A fogger's liquid chamber is a folded trough, open at both sides. This wall closes its right side and also holds the chamber up above a sheet deck.

Coordinates: x from the cabinet's rear face, y to the left of its middle, z from the ground. The trough's edge lies at y −109, from x 100 to 450 and z 545 to 764, and is welded on. The deck's top is at z 511.5, with M4 screws coming up at (115, −99) and (435, −99). Stray water on the deck must run freely under the chamber to drains at x 275, y ±165.

A lid with a gasket at z 764 takes M4 screws at (180, −120) and (370, −120). The agent enters by an M12 fitting at x 350, z 650. The liquid, with disinfectant, stands at z 604. Filled, the chamber with its duct weighs about 13 kg, half of it on this wall. 400 a year.

Wall, legs and gasket lip come from one blank of 1 mm 316 stainless, laser-cut and folded twice; separate feet would add welds near the liquid.

The foot turns inwards under the chamber, where the deck's screws are, and the lip turns outwards at the gasket's level. The sheet is 388 long, so that the lip runs past the trough's ends to meet its end lips. Clinch nuts go into 5.4 holes, two in the foot and two in the lip.

An arch 270 long and 24 high cuts away the middle of the foot and the wall above it. Water passes there to either drain, and its top still lies 9.5 mm below the trough's floor. Two feet of 59 mm remain; each carries 13 × 9.81 ÷ 4 = 32 N. The 12.2 hole for the fitting starts about 40 mm above the liquid.

The model, in CadQuery:

```python
"""Chamber side right."""

import cadquery as cq

SKIN = 1
FRAME = 1.5
CLINCH = {3: (4.2, 6.3, 1.5), 4: (5.4, 7.9, 2), 5: (6.4, 8.7, 2), 6: (8.7, 11, 4)}  # self-clinching nuts: hole, body, height
SEAM_Z = 510
DECK_TOP = SEAM_Z + FRAME
TUB_X0 = 100
TUB_X1 = 450
TUB_HALF = 110
TUB_TOP = 764
TUB_LIP = 20
TUB_ARCH = (270, 24)  # under each side wall, so that water on the deck reaches either drain
TUB_IN = TUB_HALF - SKIN
TUB_MID = (TUB_X0 + TUB_X1) / 2
TUB_RIM = (TUB_X1 - TUB_X0 + 2 * (TUB_LIP - SKIN), 2 * (TUB_IN + TUB_LIP))
SIDE_LID_SCREWS = [(TUB_MID + k * 95, -(TUB_HALF + 10)) for k in (-1, 1)]
FOOT_SCREWS = [(TUB_MID + k * 160, -(TUB_HALF - 11)) for k in (-1, 1)]
FILLER = (350, 650)
FITTING_HOLE = 12.2

BEND_IN = SKIN  # inside radius of the bends
BEND_OUT = BEND_IN + SKIN

# folded sheet: foot turned inward, lip turned outward
wall = (
    cq.Workplane("YZ", origin=(TUB_MID - TUB_RIM[0] / 2, 0, 0))
    .moveTo(-(TUB_HALF - TUB_LIP), DECK_TOP)
    .lineTo(-(TUB_HALF - BEND_OUT), DECK_TOP)
    .tangentArcPoint((-TUB_HALF, DECK_TOP + BEND_OUT), relative=False)
    .lineTo(-TUB_HALF, TUB_TOP - BEND_OUT)
    .tangentArcPoint((-(TUB_HALF + BEND_IN), TUB_TOP - SKIN), relative=False)
    .lineTo(-(TUB_IN + TUB_LIP), TUB_TOP - SKIN)
    .lineTo(-(TUB_IN + TUB_LIP), TUB_TOP)
    .lineTo(-(TUB_IN + BEND_OUT), TUB_TOP)
    .tangentArcPoint((-TUB_IN, TUB_TOP - BEND_OUT), relative=False)
    .lineTo(-TUB_IN, DECK_TOP + BEND_OUT)
    .tangentArcPoint((-(TUB_IN - BEND_IN), DECK_TOP + SKIN), relative=False)
    .lineTo(-(TUB_HALF - TUB_LIP), DECK_TOP + SKIN)
    .close()
    .extrude(TUB_RIM[0])
)

arch = (
    cq.Workplane("XY", origin=(TUB_MID, -TUB_HALF, DECK_TOP))
    .box(TUB_ARCH[0], 3 * TUB_LIP, 2 * TUB_ARCH[1])
    .edges("|Y")
    .fillet(10)
)
screw_holes = (
    cq.Workplane("XY")
    .pushPoints(SIDE_LID_SCREWS + FOOT_SCREWS)
    .circle(CLINCH[4][0] / 2)
    .extrude(TUB_TOP + 6)
)
filler_hole = (
    cq.Workplane("XZ")
    .center(*FILLER)
    .circle(FITTING_HOLE / 2)
    .extrude(TUB_HALF + 6)
)

result = wall.cut(arch).cut(screw_holes).cut(filler_hole)
```
